A 197 mm rod antenna stands upright on the back of a drone, and the thin shell there needs a seat for it.

- The shell is 1.1 mm thick polycarbonate and slopes down about 5° toward the tail. It has a 12.6 mm hole for the seat, which is bonded on from inside.
- The antenna weighs 20 g. Its metal base is 10 mm across flats and needs a level face just proud of the skin.
- Its hollow M6 stud is 15 mm long. A thin M6 nut, 3 mm high, goes on from inside and stays there, so that the antenna unscrews from outside.
- It must survive a 5 N knock at the rod's tip.
- It is outdoors in dry weather and its visible face matches the painted shell.

We build 200 aircraft a year.

The shell slopes and the antenna must stand upright, so the seat has to take up the 5°. Sintered PA12 gives a curved upper face and a level boss in one piece without a mould, and it takes paint.

A 22 mm flange lies under the skin. Its upper face follows the shell's inside and spreads the rod's tipping moment, 5 N × 0.2 m = 1 N m, over a bonded ring wider than the hole. A 12 mm boss rises through the 12.6 mm hole and ends level, about 0.8 mm above the skin, so the antenna's base clamps on the seat and not on the sheet.

From the boss's top to the flange's flat underside is 9 mm. The 15 mm stud passes through a 6.4 mm hole and leaves 6 mm for the 3 mm nut, which is bonded to that underside.

CAD program (CadQuery, mm):

```python
"""Aerial seat, where it stands in the drone: x toward the left wing, y aft from the nose, z up from the parting, the level plane on which the shell's upper and lower halves meet."""

import math
import cadquery as cq

SHELL_WALL = 1.1  # fuselage, hatches and sills
BOND = 0.08
BODY_ROWS = [(0, 0, 0), (60, 76, 52), (160, 113, 77), (300, 145, 90), (460, 156, 94), (620, 134, 87), (800, 105, 73), (960, 87, 59), (1120, 67, 47), (1270, 37, 31)]
AERIAL_Y = 923
AERIAL_SEAT = (63, 12, 22, 6)
SEAT_T = 9


def cos(angle):
    return math.cos(math.radians(angle))


def faired(rows):
    """A smooth curve through (station, value) rows, straight beyond them."""
    xs, vs = zip(*rows)
    rates = [(b - a) / (q - p) for (p, a), (q, b) in zip(rows, rows[1:])]
    slopes = [(r * (c - b) + s * (b - a)) / (c - a) for r, s, a, b, c in zip(rates, rates[1:], xs, xs[1:], xs[2:])]
    slopes = [1.5 * rates[0] - slopes[0] / 2, *slopes, 1.5 * rates[-1] - slopes[-1] / 2]

    def value(x):
        k = sum(station <= x for station in xs) - 1
        if not 0 <= k < len(rates):
            k = max(k, 0)
            return vs[k] + slopes[k] * (x - xs[k])
        h = xs[k + 1] - xs[k]
        t = (x - xs[k]) / h
        return (1 - t) ** 2 * ((1 + 2 * t) * vs[k] + t * h * slopes[k]) + t * t * ((3 - 2 * t) * vs[k + 1] + (t - 1) * h * slopes[k + 1])

    return value


crown = faired([(y, top ** 2) for y, _, top in BODY_ROWS])
slimness = faired([(y, top / half if half else BODY_ROWS[1][2] / BODY_ROWS[1][1]) for y, half, top in BODY_ROWS])


def fuselage(x, y):
    """The elliptical body aft of the wing roots, as the square of its height."""
    return crown(y) - (slimness(y) * x) ** 2


def normal(x, y):
    here, step = fuselage(x, y), 0.01
    way = ((here - fuselage(x + step, y)) / step, (here - fuselage(x, y + step)) / step, 2 * math.sqrt(here))
    return [k / math.hypot(*way) for k in way]


def height(x, y, depth):
    """Distance from the parting to the surface that lies depth under the outside."""
    u = v = 0.0
    for _ in range(8):
        nx, ny, _ = normal(x + u, y + v)
        u, v = depth * nx, depth * ny
    return math.sqrt(fuselage(x + u, y + v)) - math.sqrt(depth ** 2 - u * u - v * v)


def spread(start, end, count):
    return [start + (end - start) * (1 - cos(180 * k / count)) / 2 for k in range(count + 1)]


def profile(y, start, end, count=24):
    """The outline of the room between the parting and the skin at y."""
    points = [(x, height(x, y, SHELL_WALL + BOND)) for x in spread(start, end, count)]
    return (
        cq.Workplane("XZ", origin=(0, y, 0))
        .moveTo(start, 0)
        .lineTo(*points[0])
        .spline(points[1:], includeCurrent=True)
        .lineTo(end, 0)
        .close()
        .val()
    )


y = AERIAL_Y
top, boss, flange, stud = AERIAL_SEAT

core = cq.Solid.makeLoft([profile(y + k * flange * 0.6, -flange * 0.6, flange * 0.6) for k in (-1, 0, 1)])

result = (
    cq.Workplane("XY", origin=(0, y, top - SEAT_T))
    .circle(flange / 2)
    .extrude(SEAT_T)
    .intersect(cq.Workplane(obj=core))
    .union(cq.Workplane("XY", origin=(0, y, top)).circle(boss / 2).extrude(-(SEAT_T - 1)))
    .cut(cq.Workplane("XY", origin=(0, y, top)).circle(stud / 2 + 0.2).extrude(-SEAT_T))
)
```
